A toy robot of about 570 g drives on four small wheels, and each needs a grippy tyre for hard indoor floors that brings it to 23 mm in diameter. The wheel's rim, measured from the side of its flange, has a groove 18 mm across and 3.1 mm wide, then a retaining lip 19.4 mm across and 0.8 mm wide; four keys, 2.4 mm wide and 0.6 mm high, cross the groove. When a foot is blocked, up to 57 N mm may reach one wheel; the wheel well leaves a radius of 12.2 mm, and 400,000 tyres are needed yearly.

Grip and a push-on fit both ask for something soft, and TPE can be injection moulded quickly at these numbers, with no curing.

The bore is 17.6 mm on an 18 mm groove, a stretch of 2 %, so the tyre sits tight. To get there it has to pass the 19.4 mm lip, a stretch of 10 %, which is easy for TPE and needs no glue.

Stretch alone wouldn't carry the torque of a blocked foot, so four slots take the wheel's keys. The load is 57 / 9.3 / 4 = 1.5 N on each, under 1 MPa on the slot's side.

The tyre is 3.9 mm wide and covers the lip as well, with a rebate 0.8 mm deep for it. That widens the tread from 3.1 to 3.9 mm. Twenty-four half-round grooves, 0.6 mm deep, make the tread. At least 1.2 mm of rubber stays between them and the lip.

The part in build123d (millimetres):

```python
"""Tyre. Z runs along the axle from the inner end of the wheel's hub; the side of the flange, where the groove begins, is at Z = 1.1."""

import math
from build123d import *

PIN_DRAFT = 0.6
TYRE_R, WHEEL_R, WHEEL_W, WHEEL_FLANGE, TYRE_RIBS = 11.5, 9, 5, 1.1, 24
TYRE_STRETCH = 0.2
WHEEL_LIP = (0.7, 0.8)  # keeps the tyre on: height, width
WHEEL_KEYS = (4, 2.4)  # in the groove, they drive the tyre: count, width


def tan(degrees):
    return math.tan(math.radians(degrees))


def path(points, radius=0, grow=0.0, closed=True):
    """Edges through corners (x, y) or (x, y, radius), set off to the outside (or the right) by grow."""
    spots = [Vector(*p[:2]) for p in points]
    sense = math.copysign(1, sum(a.cross(b).Z for a, b in zip(spots, spots[1:] + spots[:1]))) if closed else 1
    corners = []
    for k, spot in enumerate(spots):
        come, go = (spot - spots[k - 1]).normalized(), (spots[(k + 1) % len(spots)] - spot).normalized()
        if not closed:
            come, go = go if k == 0 else come, come if k == len(spots) - 1 else go
        out = Vector(come.Y + go.Y, -come.X - go.X) * sense / (1 + come.dot(go))
        turn, r = math.atan2(come.cross(go).Z, come.dot(go)), points[k][2] if len(points[k]) > 2 else radius
        r = max(r + grow * sense * math.copysign(1, turn), 0) if r and abs(turn) > 0.01 else 0
        at, run = spot + out * grow, r * math.tan(abs(turn) / 2)
        corners.append((at - come * run, at + (go - come).normalized() * r * (1 / math.cos(turn / 2) - 1) if r else None, at + go * run))
    edges = []
    for k, (start, middle, end) in enumerate(corners):
        if middle is not None:
            edges.append(Edge.make_three_point_arc(start, middle, end))
        if (closed or k < len(corners) - 1) and (corners[(k + 1) % len(corners)][0] - end).length > 1e-5:
            edges.append(Edge.make_line(end, corners[(k + 1) % len(corners)][0]))
    return edges


def outline(points, radius=0, grow=0.0):
    clockwise = sum(a[0] * b[1] - a[1] * b[0] for a, b in zip(points, [*points[1:], points[0]])) < 0
    face = Face(Wire(path(points[::-1] if clockwise else points, radius, grow)))
    return face if face.normal_at().Z > 0 else Face(Wire(path(points if clockwise else points[::-1], radius, grow)))


def oblong(x0, x1, y0, y1):
    return [(x0, y0), (x1, y0), (x1, y1), (x0, y1)]


def prism(face, z0, z1, draft=0.0):
    """The face as it stands at z0, drawn out to z1; draft narrows it on the way."""
    rise = (0, 0, abs(z1 - z0))
    solid = Solid.extrude_taper(face, rise, draft) if draft else Solid.extrude(face, rise)
    return Pos(0, 0, z0) * (solid if z1 > z0 else solid.mirror(Plane.XY))


def cone(x, y, d, z0, z1, draft=PIN_DRAFT):
    """A round of diameter d at z0 that runs to z1; draft narrows it on the way."""
    at, length = Plane((x, y, z0), x_dir=(0.6, 0.8, 0), z_dir=(0, 0, z1 - z0)), abs(z1 - z0)
    return Solid.make_cone(d / 2, d / 2 - length * tan(draft), length, at) if draft else Solid.make_cylinder(d / 2, length, at)


def wheel_keys():
    (count, wide), (lip, lip_w) = WHEEL_KEYS, WHEEL_LIP
    key = outline(oblong(WHEEL_R - 1, WHEEL_R + lip - 0.1, -wide / 2, wide / 2))
    return [Rot(0, 0, k * 360 / count) * prism(key, WHEEL_FLANGE, WHEEL_W - lip_w) for k in range(count)]


def tyre_rebate(grow=0.0):
    return cone(0, 0, 2 * (WHEEL_R + WHEEL_LIP[0] + grow), WHEEL_W - WHEEL_LIP[1] - grow, WHEEL_W + 1, 0)


with BuildPart() as tyre:
    with BuildSketch(Plane.XY.offset(WHEEL_FLANGE)):
        Circle(TYRE_R)
        with PolarLocations(TYRE_R, TYRE_RIBS, start_angle=180 / TYRE_RIBS):
            Circle(0.6, mode=Mode.SUBTRACT)
        Circle(WHEEL_R - TYRE_STRETCH, mode=Mode.SUBTRACT)
    extrude(amount=WHEEL_W - WHEEL_FLANGE)
    add([tyre_rebate(), *wheel_keys()], mode=Mode.SUBTRACT)

result = tyre.part
```
